A solenoid pushes a thin rod down to tap panels on a bench, and this part keeps the rod straight on the way. Datum: the solenoid's underside, on the rod's axis; depths count downward.

The head has an 11 mm bore from 0 to 15 mm, with an M4 set screw bearing at 11 mm. The rod is 3.95 mm thick. Just under the solenoid it carries a clip and a rubber washer, 8 mm across, which move down to 7.6 mm. Near the tip the rod runs in a bronze bush, 4 x 8 x 8 mm, pressed into your part. With the rod up, the rubber tip begins at 138.5 mm and ends at 148.5 mm. At the corner of the travel a frame member comes to 11 mm from the axis.

Students will knock the raised tip: count on 100 N sideways. Indoors; 100 a year.

The knock sets the section. 100 N at the tip acts 133.5 mm below the mouth of the head's bore. There the part is 10.96 mm outside and 7 mm inside, with a section modulus of 108 mm³, so it sees 124 MPa. 6061-T6 yields at about 276.

Below the bore the tube grows to 12 mm, which still passes the frame member by 5 mm. It is 137 mm long and ends 1.5 mm above the raised tip, so the bush supports the rod as low as it can.

The top 9 mm are opened to 9 mm for the washer and clip. The set screw at 11 mm lands just below that, on the thicker wall. Drawn tube is turned at both ends: the spigot and the clip's room at one, the 8 mm bush seat at the other.

The part in build123d (millimetres):

```python
"""Rod guide. Its top, at z = 0, stops against the solenoid and leaves room for the rod's clip. The bush at its end takes all side load off the rod."""

from build123d import *

LEAD_IN = 0.5
ROD_GUIDE_D, ROD_GUIDE_BORE, ROD_GUIDE_L, ROD_GUIDE_BEVEL = 12, 7, 137, 0.3
GUIDE_SPIGOT_D = 10.96
GUIDE_SPIGOT_L = 16
CLIP_ROOM_D = 9
CLIP_ROOM_L = 9
ROD_BUSH_D = 8
ROD_BUSH_L = 8
Z = Vector(0, 0, 1)
ON_BASE, UNDER_TOP = (Align.CENTER, Align.CENTER, Align.MIN), (Align.CENTER, Align.CENTER, Align.MAX)


def at(point, z=Z, x=None):
    """A place whose z axis points along z."""
    return Plane(point, x_dir=x, z_dir=z).location


def boss(d, z0, z1, mode=Mode.ADD):
    with Locations((0, 0, z0)):
        Cylinder(d / 2, z1 - z0, align=ON_BASE, mode=mode)


def drill(points, normal, d, depth):
    """Holes from points on a face with this outward normal."""
    with Locations(*[at(p, normal) for p in points]):
        Cylinder(d / 2, depth, align=UNDER_TOP, mode=Mode.SUBTRACT)


def lead_in(point, normal, d, size=LEAD_IN):
    with Locations(at(point, normal)):
        Cone(d / 2, d / 2 + size, size, align=UNDER_TOP, mode=Mode.SUBTRACT)


with BuildPart() as guide:
    boss(ROD_GUIDE_D, -ROD_GUIDE_L, -GUIDE_SPIGOT_L)
    boss(GUIDE_SPIGOT_D, -GUIDE_SPIGOT_L, 0)
    chamfer([guide.edges().sort_by(Axis.Z)[k] for k in (0, -1)], ROD_GUIDE_BEVEL)
    drill([(0, 0, 0)], Z, ROD_GUIDE_BORE, ROD_GUIDE_L)
    drill([(0, 0, 0)], Z, CLIP_ROOM_D, CLIP_ROOM_L)
    drill([(0, 0, -ROD_GUIDE_L)], -Z, ROD_BUSH_D, ROD_BUSH_L)
    lead_in((0, 0, -ROD_GUIDE_L), -Z, ROD_BUSH_D, ROD_GUIDE_BEVEL)

result = guide.part
```
